Three identical gears in a row slow the motor of a small solar walking toy; 600,000 are needed a year. Teeth are module 0.4 at 20 degrees. Measured from the gear's output end, it drives a 38-tooth wheel (profile shift −0.3) lying 1.0 to 2.2 mm along, 9.6 mm away. It is driven, from 2.9 mm on, by an 8-tooth motor pinion 9.2 mm away, or, from 2.3 mm on, by the output teeth of the gear before it at 9.6 mm; motor pinion and output teeth are shifted +0.3. Two of the gears turn on round 2 mm steel shafts between bosses 4.8 mm apart. The third turns on a hexagonal shaft 2 mm across its corners, where, toward its input end, only the neighbouring gear can stop it drifting. The fastest runs at 2,480 rpm, and the slowest carries 3.2 mN m at stall, dry and without grease.

The centre distances fix the teeth: 2 × 9.6 / 0.4 − 38 = 10 on the output side, and 2 × 9.2 / 0.4 − 8 = 38 on the input side. Acetal runs dry on steel, and injection moulding makes both sets of teeth in one piece.

At stall the small teeth carry 3.2 / 2 = 1.6 N. Over a 1.2 mm face, with a form factor of 0.25, that is 13 MPa.

The pinion is 2.7 mm long and the wheel 1.2. Between them stands a collar 9 mm across and 0.6 thick. The driven wheel's rim overlaps it with 0.5 mm to spare, so the gear on the hexagonal shaft can drift no further than that. Without the collar the wheel could run into this gear's own large teeth.

The whole is 4.5 mm long, which leaves 0.3 of float between the bosses. The bore is 2.1 mm, with a lead-in at the pinion end. A slightly long addendum on the pinion keeps the teeth in mesh when both bores run slack.

CAD program (FreeCAD, mm):

```python
"""Compound gear."""

import math

import FreeCAD as App
import Part
from FreeCAD import Vector

SHAFT_PLAY = 0.1  # across a steel shaft
LEAD_IN = 0.3
CRUSH = 0.14
AXLE = (0, 0)
MODULE, PRESSURE_ANGLE, SHIFT, BACKLASH = 0.4, 20, 0.3, 0.08
ADDENDUM, LONG_ADDENDUM = 0.9, 1  # the long one keeps a tooth in mesh when both gears' bores run slack
PINION_TEETH = 10
WHEEL_TEETH = 38
WHEEL_W = 1.2
PINION_W = 2.7
COLLAR_W = 0.6
COLLAR_D = 9
COMPOUND_W = PINION_W + COLLAR_W + WHEEL_W
SHAFT_D = 2


def polar(length, angle, z=0):
    return Vector(length * math.cos(math.radians(angle)), length * math.sin(math.radians(angle)), z)


def countersink(at, d, z, inward, size=LEAD_IN):
    """The lead-in of a round mouth at z; inward is the way, along Z, that the hole runs."""
    return Part.makeCone(d / 2 + size, (d - CRUSH) / 2, size + CRUSH / 2, Vector(*at, z), Vector(0, 0, inward))


def gear_sketch(teeth, z=0, addendum=ADDENDUM):
    """Involute teeth, one of them on +X; pinions are shifted out and wheels in."""
    shift = SHIFT if teeth < WHEEL_TEETH else -SHIFT
    alpha, pitch = math.radians(PRESSURE_ANGLE), MODULE * teeth / 2
    base, root, tip = pitch * math.cos(alpha), pitch + MODULE * (shift - 1.25), pitch + MODULE * (shift + addendum)
    thickness = MODULE * (math.pi / 2 + 2 * shift * math.tan(alpha)) - BACKLASH / 2

    def half_angle(radius):
        rolled = math.acos(min(base / radius, 1))
        return math.degrees(thickness / pitch / 2 + math.tan(alpha) - alpha - math.tan(rolled) + rolled)

    radii, edges = (root, (max(root, base) + tip) / 2, tip), []
    for k in range(teeth):
        middle = 360 * k / teeth
        rise = [polar(r, middle - half_angle(r), z) for r in radii]
        fall = [polar(r, middle + half_angle(r), z) for r in radii[::-1]]
        following = polar(root, middle + 360 / teeth - half_angle(root), z)
        edges += [Part.Arc(*rise).toShape(), Part.LineSegment(rise[-1], fall[0]).toShape(),
                  Part.Arc(*fall).toShape(), Part.LineSegment(fall[-1], following).toShape()]
    return Part.Face(Part.Wire(edges))


pinion = gear_sketch(PINION_TEETH, addendum=LONG_ADDENDUM).extrude(Vector(0, 0, PINION_W))
collar = Part.makeCylinder(COLLAR_D / 2, COLLAR_W, Vector(*AXLE, PINION_W))  # keeps the next wheel in its plane
wheel = gear_sketch(WHEEL_TEETH, PINION_W + COLLAR_W).extrude(Vector(0, 0, WHEEL_W))
gear = pinion.fuse(collar).fuse(wheel).removeSplitter()
gear = gear.cut(Part.makeCylinder((SHAFT_D + SHAFT_PLAY) / 2, COMPOUND_W, Vector(*AXLE, 0)))
gear = gear.cut(countersink(AXLE, SHAFT_D + SHAFT_PLAY, 0, 1))

result = gear.removeSplitter()
Part.show(result)
```
